A cover closes the electronics bay of a gripper against dust and splashes (IP54), and this gasket seals its front rim, at 1,500 a year. Seen from the front with the datum in the middle of the ejector's 83 × 42 mm end, the rim runs along the top, the bottom and one side; on the other side, at x = -17, the bay is closed by a metal column. The cover's edge stops 1 mm short of the column, and a second foam gasket, stuck to the cover, seals that gap. The fixed face opposite is about 3.3 mm wide, with its outer edge at x = 41.4 and z = ±20.9, and the cover's wall is 2 mm thick. Solid stops leave a 1 mm gap between them. Only two M3 screws pull the cover on, and it is taken off for service.

The cover hangs on two screws, so the seal has to be soft: self-adhesive closed-cell foam, 1.5 mm thick, squeezed by a third in the 1 mm gap. Even over its whole face, about 450 mm², 30 kPa asks for only 14 N.

The column closes the fourth side, so the gasket is a U, not a ring. Ends that ran up to the column, at x = -17, would only touch it, with no squeeze, and die-cut foam can easily come out 0.5 mm short, which would leave a channel for water past each end. So both ends stop 1 mm before it, at x = -16, where the cover's edge stops too, and the drawing calls for neutral-cure silicone to fill the 1 mm between each end and the column, across the full 3 mm band, wiped flush with the foam and cured before the cover goes on. The band is 3 mm wide: that fits the 3.3 mm face and leaves the cover's 2 mm wall some room to miss. Its outer edge lies just inside the face's edge, at x = 41.3 and z = ±20.8.

It is die cut, since the outline is flat and the corners need only 0.5 mm radii. Bonded to the fixed face, it stays in place when the cover comes off.

CAD program (FreeCAD, mm):

```python
"""Frame gasket, drawn flat: x is the brief's x, y is the brief's z, and the thickness runs from the cover's side at z = 0 to the bonded side at z = 1.5."""

import FreeCAD as App
import Part
from FreeCAD import Vector

Z = Vector(0, 0, 1)
FOAM_T = 1.5
BAY_GASKET_R = 0.5
EJ_HALF_W = 41.5
EJ_HALF_H = 21
COLUMN_X = -17
BAY_BAND = 3
END_GAP = 1  # between each end and the column; filled with neutral-cure silicone, flush with the foam, before the cover goes on


def open_frame(first, last, half_h):
    """The corners of a band along three sides of a rectangle; it is open at first."""
    half = [(last - BAY_BAND, half_h - BAY_BAND), (first, half_h - BAY_BAND), (first, half_h), (last, half_h)]
    return half + [(u, -v) for u, v in reversed(half)]


FRAME_GASKET_EDGE = open_frame(COLUMN_X + END_GAP, EJ_HALF_W - 0.2, EJ_HALF_H - 0.2)
edge = [Vector(x, y, 0) for x, y in FRAME_GASKET_EDGE]

gasket = Part.Face(Part.makePolygon(edge + edge[:1])).extrude(Z * FOAM_T)
corners = [e for e in gasket.Edges if e.BoundBox.ZLength > FOAM_T / 2]
gasket = gasket.makeFillet(BAY_GASKET_R, corners)

result = gasket
Part.show(result)
```
